When a robot's base axis overruns, a steel bar on the turning column meets a fixed post, and this piece cushions one end of the bar. The bar is 44 mm across, with a flat 17 mm from its axis on the side toward the column, and ends in a stub 25 mm across and 4 mm long; the post offers a flat cast flank that leans 2 degrees from square, thicker toward its foot, and on the column's side reaches only 13 mm past the bar's axis, and the piece may stand at most 20 mm beyond the bar's shoulder. It must bear 36 kN from the drive without yielding, yet crush before 80 kN so that the screws behind it survive; it works indoors at room temperature, and 300 are needed a year.

The two forces set the area. Acetal yields at about 70 MPa. A solid 44 mm disc has 1,520 mm2, of which the post misses a segment of 224 mm2 on the column's side; the other 1,296 mm2 would hold out to 91 kN, which is too much. So I make a cap: with a bore of 24.9 mm, the ring has 1,033 mm2, and the 809 mm2 that the post meets yield at about 57 kN. At 36 kN they see 44 MPa, under two thirds of the yield stress.

That holds only on a square flank. As cast, this one leans 1.3 mm over the 38 mm of the cap's flat face, so the lower edge would take the load first and yield before 36 kN. I therefore ask the base's designer to mill the post's flanks square to the bar where the caps strike, by up to 1.5 mm toward the foot.

The same bore is the fastening, since it presses onto the 25 mm stub with 0.08 mm of interference. A small chamfer at its mouth leads it on. The bore is 15 mm deep and the stub fills 4, which leaves 11 mm to crush before the 3 mm end wall meets steel. But acetal stiffens as it is squeezed, to about 100 MPa at a tenth of its length, so the load reaches 80 kN after some 1.5 mm. By then the cap has taken up only about 80 J, and a harder overrun overloads the screws. No other cap would cure that. Stretched out with its load, the arm and its drive have up to 1,500 kg m2 about the axis by my estimate, which is 3.3 kJ at the full 120 degrees a second, while 80 kN over all 20 mm would take up 1.6 kJ. So I ask the controller's designer for a watch on this axis's speed, separate from the drive's own control, that cuts the power and sets the brake early enough for the arm to reach the stop at 5 degrees a second at most. The arm then brings 6 J, and a drive that still pushes with 36 kN adds 54 J over the 1.5 mm, which makes 60 J of the 80. The model shows only the cap; the milled flanks and the watch on speed are for those two designers to add. The cap is 18 mm high, inside the 20 allowed, with a 3 mm radius round its striking face.

It is turned from rod. A mould would not pay for 300 plain caps. How evenly it crushes is to be tested.

CAD program (build123d, mm):

```python
"""Bar buffer."""

from functools import cache
from math import cos, radians, sin
from build123d import *

COARSE = {3: 0.5, 4: 0.7, 5: 0.8, 6: 1, 8: 1.25, 10: 1.5, 12: 1.75, 16: 2, 20: 2.5}  # ISO 261 pitches
PRESS = 0.04
LEAD_IN = 0.5


def spot(axis, level, u=0, v=0):
    """The point at that level along an axis, and u, v along the other two."""
    return Vector({"x": (level, u, v), "y": (u, level, v), "z": (u, v, level)}[axis])


def polar(radius, angle, centre=(0, 0)):
    return centre[0] + radius * cos(radians(angle)), centre[1] + radius * sin(radians(angle))


STOP_BAR_D = 44
BAR_STUB_D = 25
BAR_BUFFER_H = 18
BAR_BUFFER_HOLLOW = 15
BAR_BUFFER = [(0, BAR_BUFFER_HOLLOW), (BAR_STUB_D / 2 - PRESS, BAR_BUFFER_HOLLOW), (BAR_STUB_D / 2 - PRESS, LEAD_IN), (BAR_STUB_D / 2 + LEAD_IN, 0), (STOP_BAR_D / 2, 0),
              (STOP_BAR_D / 2, BAR_BUFFER_H, 3), (0, BAR_BUFFER_H)]


def outline(corners, plane=Plane.XY):
    """A sketch through corners (u, v) or (u, v, radius)."""
    with BuildSketch(plane) as sketch:
        Polygon(*[c[:2] for c in corners], align=None)
        for u, v, radius in (c for c in corners if len(c) > 2 and c[2]):
            fillet(sketch.vertices().sort_by_distance((u, v, 0))[0], radius)
    return sketch.sketch


def lathe(corners, axis="z", centre=(0, 0), mode=Mode.ADD):
    """Revolves a half section (radius, level) about an axis."""
    origin, way, side = spot(axis, 0, *centre), spot(axis, 1), spot(axis, 0, *polar(1, 253))
    revolve(outline(corners, Plane(origin, side, side.cross(way))), Axis(origin, way), mode=mode)


def hole_cutter(holes):
    r, pitch = holes.d / 2, holes.pitch or COARSE.get(holes.d)
    section = [(0, holes.recess[1]), (holes.recess[0] / 2, holes.recess[1]), (holes.recess[0] / 2, 0)] if holes.recess else [(0, 0)]
    section += [(r, 0), (r, -holes.depth)]
    if holes.kind == "tapped":
        section += [(r - pitch / 2, -holes.depth), (r - pitch / 2, -holes.depth - 2 * pitch)]
    with BuildPart() as cutter:
        lathe(section + [(0, section[-1][1])])
    return cutter.part


def drill(*patterns):
    for holes in patterns:
        cutter = hole_cutter(holes)
        with Locations([Plane(p, z_dir=holes.out) for p in holes.points]):
            add(cutter, mode=Mode.SUBTRACT)


def turned_piece(section, *holes):
    with BuildPart() as piece:
        lathe(section)
        drill(*holes)
    return piece.part


@cache
def make_bar_buffer():
    return turned_piece(BAR_BUFFER)


result = make_bar_buffer()
```
